Design the top of a robot's control cabinet. It closes the shell, carries the ventilation and takes the hoist when the cabinet is lifted into place. Positions are from the middle of the cabinet, x to the right and y to the back.

- The shell is 540 mm wide and 420 mm deep outside, of 2 mm steel that can be welded. Its front is open for the door; above the opening a sill of the same sheet, 494 mm wide and 20 mm high, stands flush under the roof's front edge.
- A roof fan of 1.6 kg draws through a 150 mm opening at (-61, -15). Four M4 screws hold it, on a 216 mm circle at 45°.
- A signal lamp with a 22 mm shank stands at (240, -180).
- Two M8 lifting eyes sit at (±240, 150), secured by nuts inside. Allow for a cabinet of 90 kg, whose centre of gravity, with door and drives in place, lies at about y = 45 and 400 mm below the roof.
- Dust must not enter at the edges.
- Yearly need: 50.

A flat sheet welded along the edges of shell and sill seals them and needs no folds. It is laser cut from S235 to the shell's 540 x 420 mm, with 4 mm corners, and all openings are cut in the same pass.

The thickness is 3 mm, against 2 mm for the walls, because the roof carries the hoist. Two diagonally opposite eyes of the four may have to carry it all, so each is allowed half of 90 kg, about 440 N. The eyes are only 30 mm from the side walls, so the load soon passes into upright sheet and hardly bends the roof. Their holes are 9 mm for M8.

The two eyes at y = 150 lie 105 mm behind the centre of gravity. On them alone the cabinet would hang about 14° nose-down and land on its front edge. A second pair of the same eyes and nuts therefore sits at (±240, -60), which puts the centre of gravity midway between the pairs, and the cabinet hangs level from a sling with four equal legs. The legs have to stand at 60° or steeper to pass over the fan.

The fan gets its 150 mm opening and four 4.5 mm holes, with nuts welded beneath because 3 mm is thin for a thread. The lamp's hole is 22.5 mm, the standard size for panel devices.

CAD program (FreeCAD, mm):

```python
"""Cabinet roof."""

import math

import FreeCAD as App
import Part
from FreeCAD import Vector

EZ = Vector(0, 0, 1)


def pair(pitch, middle=0):
    return [middle - pitch / 2, middle + pitch / 2]


def ring(centre, d, count, start=0):
    """A bolt circle."""
    angles = [math.radians(start + 360 * k / count) for k in range(count)]
    return [centre + Vector(d / 2 * math.cos(a), d / 2 * math.sin(a), 0) for a in angles]


CLEAR = {3: 3.4, 4: 4.5, 5: 5.5, 6: 6.6, 8: 9, 10: 11, 12: 13.5, 16: 17.5, 20: 22}
CABINET_W = 540
CABINET_D = 420
LID_T = 3
PANEL_HOLE = 22.5  # IEC 60947-5-1, for 22 mm devices
TOWER_AT, FAN_AT = Vector(240, -180, 0), Vector(-61, -15, 0)
FAN_SCREWS = ring(FAN_AT, 216, 4, 45)
EYES = [Vector(x, y, 0) for x in pair(480) for y in pair(210, 45)]  # two pairs, with the loaded cabinet's centre of gravity midway

t = LID_T
drilled = [([FAN_AT], 150), (FAN_SCREWS, CLEAR[4]), ([TOWER_AT], PANEL_HOLE), (EYES, CLEAR[8])]

plate = Part.makeBox(CABINET_W, CABINET_D, t, Vector(-CABINET_W / 2, -CABINET_D / 2, 0))
corners = [e for e in plate.Edges if abs(e.CenterOfMass.z - t / 2) < 1e-6]
plate = plate.makeFillet(4, corners)

holes = [Part.makeCylinder(d / 2, t + 2, p - EZ) for points, d in drilled for p in points]

result = plate.cut(holes)
Part.show(result)
```
